A stop ring is wanted for each end of a 20 mm air piston, the same part at both ends, 8,000 a year in all. Heights count from the piston face on which the ring sits.

- It is held on a hub with a groove 8.2 mm across, from 0 to 1.2 mm, and a 9.6 mm collar from there to 2.2 mm. It goes on by hand, without glue or loose parts.
- The piston face is flat out to 17 mm diameter.
- The striking face is at 2.5 mm. It lands on flat metal with a central opening of 10.6 mm at one end and 11.1 mm at the other.
- Each stop absorbs 0.1 J with 220 N of air force behind it. Metal meets after 1.9 mm of give.
- Air arrives outside the ring and must reach the area inside it while the ring is seated.
- Greased, filtered air.

The ring must be soft enough to absorb the stop and stretch over a collar, yet stay caught. Urethane of 90 Shore A, injection moulded, does both.

The inner bead is 8.0 mm across, so it sits tight in the 8.2 mm groove. Its square flank catches 0.7 mm a side behind the collar, and a lead-in on the seat side helps it over.

The ring is 15 mm across at its seat, with 1° of draft. Above the bead its bore widens to 10.6 mm at the striking face, so that face doesn't overhang the smaller opening.

I estimate 1000 N/mm, to be tested. The peak is then 220 + √(220² + 2 × 1000 × 100) = 718 N and the give 0.7 mm, well short of 1.9 mm.

Four radial channels, 1.5 mm wide and 0.4 mm deep, let air in under the seated face. The mould parts at the seat, and its core pins meet inside the bead.

The model, in build123d:

```python
"""Bumper. At its free size, its seat on z = 0, its striking face up. The mould parts at the seat and along the bead."""

import math
from build123d import *

BUSH_D = 10
BUSH_MOUTH = 0.3  # chamfer of the 10 mm hole at one end, which makes its opening 10.6 mm; the piston's hub dips into that hole as the bumper gives
BUMPER_D, BUMPER_T, BUMPER_DRAFT = 15, 2.5, 1
BEAD_W, BEAD_LEAD = 1.1, 0.6  # inner bead: a lead-in toward the seat, and a square flank behind the hub's collar
BEAD_STRETCH, COLLAR_PLAY = 0.2, 0.2  # on the diameter: tight in the hub's groove, free round its collar
CHANNELS, CHANNEL_W, CHANNEL_DEPTH, CHANNEL_DRAFT = 4, 1.5, 0.4, 10  # let air behind a seated bumper
HUB_D = 9.6
HUB_GROOVE_D = 8.2


def tan(degrees):
    return math.tan(math.radians(degrees))


bead, bore = (HUB_GROOVE_D - BEAD_STRETCH) / 2, (HUB_D + COLLAR_PLAY) / 2
with BuildPart() as bumper:
    with BuildSketch(Plane.XZ):
        Polygon((bead + BEAD_LEAD, 0), (BUMPER_D / 2, 0), (BUMPER_D / 2 - tan(BUMPER_DRAFT) * BUMPER_T, BUMPER_T),
                (BUSH_D / 2 + BUSH_MOUTH, BUMPER_T), (bore, BEAD_W), (bead, BEAD_W), (bead, BEAD_LEAD), align=None)
    revolve(axis=Axis.Z)
    with BuildSketch(Plane.XY.offset(BUMPER_T)):
        with PolarLocations((BUMPER_D + HUB_D) / 4, CHANNELS, 180 / CHANNELS):
            Rectangle(BUMPER_D - HUB_D, CHANNEL_W)
    extrude(amount=-CHANNEL_DEPTH, taper=CHANNEL_DRAFT, mode=Mode.SUBTRACT)

result = bumper.part
```
